A coreless motor drives a quadcopter's rotor through one open gear stage; this is the small gear. Datum: the motor's lower face, z = 0, with the shaft pointing down.

- Motor shaft: 1 mm, knurled, ending at z = -5.
- Mating wheel: acetal, 64 teeth, module 0.3, 20°, profile shift -0.3, face from z = -4.1 to -2.1. It drops by 0.4 mm when the rotor is unloaded.
- Centre distance 11.30 mm, of which 0.05 is clearance.
- The motor is fitted from above with this gear on it, through a hole of 4.96 mm.
- Up to 1.3 mN m and 32,000 rpm, one way, unlubricated.
- 40,000 a year, at toy cost.

The centre distance fixes the tooth count: 2 × 11.25 / 0.3 - 64 = 11. So few teeth are undercut at the root, so the profile is shifted outward by 0.3, matching the wheel's -0.3. The tips then measure 4.1 mm and pass the hole.

Tooth force is at most 1.3 / 1.65 = 0.8 N, light enough for plastic. PA6 runs against the acetal wheel as an unlike pair, and moulding makes teeth and bore in one shot, both in the same mould half so that they stay concentric.

The face is 3 mm, from z = -4.7 to -1.7. It covers the wheel's 2 mm both in flight and when the wheel has dropped. A plain 2.6 mm collar above lengthens the bore to 4.2 mm for grip and takes the gate clear of the teeth. The bore is 0.04 mm tight on the knurled shaft, with a lead-in.

The part in build123d (millimetres):

```python
"""Pinion. Here z = 0 is its lower end, 4.7 below the motor's lower face; the collar points up to the motor."""

from math import acos, cos, degrees, pi, radians, sin, tan
from build123d import *

DRAFT = 0.8
LEAD_IN = 0.3
MODULE, PRESSURE_ANGLE, SHIFT, BACKLASH = 0.3, 20, 0.3, 0.02
PINION_TEETH = 11
PINION_PRESS = 0.04
PINION_FACE = 3
PINION_COLLAR_D = 2.6
PINION_L = 4.2
MOTOR_SHAFT_D = 1
ON_FLOOR = (Align.CENTER, Align.CENTER, Align.MIN)


def lean(height):
    """How far a drafted wall leans over that height."""
    return height * tan(radians(DRAFT))


def polar(r, angle):
    return r * cos(radians(angle)), r * sin(radians(angle))


def peg(d, z0, z1, at=(0, 0)):
    """A drafted round boss or cored hole, d across at z0, that narrows toward z1."""
    with BuildPart(mode=Mode.PRIVATE) as cone:
        with Locations(Location((*at, z0), (0 if z1 > z0 else 180, 0, 0))):
            Cone(d / 2, d / 2 - lean(abs(z1 - z0)), abs(z1 - z0), align=ON_FLOOR)
    return cone.part


def seat(d, mouth, floor, at=(0, 0)):
    """The room of a round seat along z, with a lead-in at its mouth."""
    with BuildPart(mode=Mode.PRIVATE) as room:
        with Locations(Location((*at, mouth), (0 if floor > mouth else 180, 0, 0))):
            Cylinder(d / 2, abs(floor - mouth), align=ON_FLOOR)
            Cone(d / 2 + LEAD_IN / 2, d / 2, LEAD_IN, align=ON_FLOOR)
    return room.part


def spur(teeth, shift, first):
    """An involute outline; its first tooth points at that angle."""
    pitch, alpha = MODULE * teeth / 2, radians(PRESSURE_ANGLE)
    base, tip, root = pitch * cos(alpha), pitch + MODULE * (1 + shift), pitch - MODULE * (1.25 - shift)
    thick = MODULE * (pi / 2 + 2 * shift * tan(alpha)) - BACKLASH

    def flank(r, at, side):
        roll = acos(min(base / r, 1))
        return polar(r, at + side * degrees(thick / (2 * pitch) + tan(alpha) - alpha - tan(roll) + roll))

    start = max(base, root)
    radii = (start, (start + tip) / 2, tip)
    edges = []
    for at in (first + k * 360 / teeth for k in range(teeth)):
        edges += [Edge.make_three_point_arc(*(flank(r, at, side) for r in radii)) for side in (-1, 1)]
        edges += [Edge.make_line(flank(start, at, side), flank(root, at, side)) for side in (-1, 1) if root < base]
        edges.append(Edge.make_line(flank(tip, at, -1), flank(tip, at, 1)))
        edges.append(Edge.make_line(flank(root, at, 1), flank(root, at + 360 / teeth, -1)))
    return Face(Wire(edges))


with BuildPart() as pinion:
    extrude(spur(PINION_TEETH, SHIFT, 0), PINION_FACE, dir=(0, 0, 1))
    add(peg(PINION_COLLAR_D, PINION_FACE, PINION_L))
    add(seat(MOTOR_SHAFT_D - PINION_PRESS, PINION_L, 0), mode=Mode.SUBTRACT)

result = pinion.part
```
